A delivery robot charges by driving its plastic body up against a dock with two sprung contacts, one above the other. Design the robot's contact piece; it carries two, for plus and minus.

- The contacts are 24 mm apart in height. The robot may stop up to 35 mm to either side.
- Both pieces sit in a flat recess, 112 × 52 mm, in a wall 3 mm thick. Their faces must stand 8 to 12 mm in front of it.
- Measured from the piece's middle, the wall has 4.5 mm holes 35 mm to each side and a 9 mm hole 15 mm to one side. The last is for an M4 terminal stud with a 5 mm thread.
- Current: 8 A for some three hours.
- The contacts slide on the face at every docking. People can touch and catch on it.
- 4,000 pieces a year.

A contact that may land 35 mm off centre calls for a long bar: 100 mm, with round ends. At 12 mm wide, two bars at 24 mm spacing keep 12 mm between them. A thickness of 10 mm brings the face far enough out of the recess and leaves depth for threads.

Free-machining brass conducts well and mills quickly. At 8 A the section of 120 mm² stays cool, so the current does not set the size. Nickel plating keeps the rubbed face from tarnishing.

All three M4 threads come from behind, 6.5 mm deep, and leave 3.5 mm of solid metal in front. The contact face is therefore unbroken, and nobody can unscrew it from outside. Screws 8 mm long pass the 3 mm wall and hold in 5 mm of thread. The front edges are rounded by 3 mm, so that the sprung contacts ride up and clothes do not catch.

The part in build123d (millimetres):

```python
"""Charging strip."""

from build123d import *

STRIP_L = 100
STRIP_W = 12
STRIP_T = 10
STRIP_SCREW_X = 35
STRIP_R = 3
STRIP_THREAD = 6.5
TERMINAL_X = 15


def grid(xs, ys):
    return [(x, y) for x in xs for y in ys]


def both(value, about=0):
    return (about - value, about + value)


def holes(plane, points, diameter, reach=12):
    """Holes in the part being built, reaching so far to each side of the plane."""
    with Locations(*[plane.location * Pos(*p) for p in points]):
        Cylinder(diameter / 2, 2 * reach, mode=Mode.SUBTRACT)


STRIP_HOLES = grid((*both(STRIP_SCREW_X), TERMINAL_X), [0])

with BuildPart() as strip:
    with BuildSketch():
        SlotOverall(STRIP_L, STRIP_W)
    extrude(amount=STRIP_T)
    fillet(strip.edges().group_by(Axis.Z)[-1], STRIP_R)
    holes(Plane.XY, STRIP_HOLES, 4, STRIP_THREAD)

result = strip.part
```
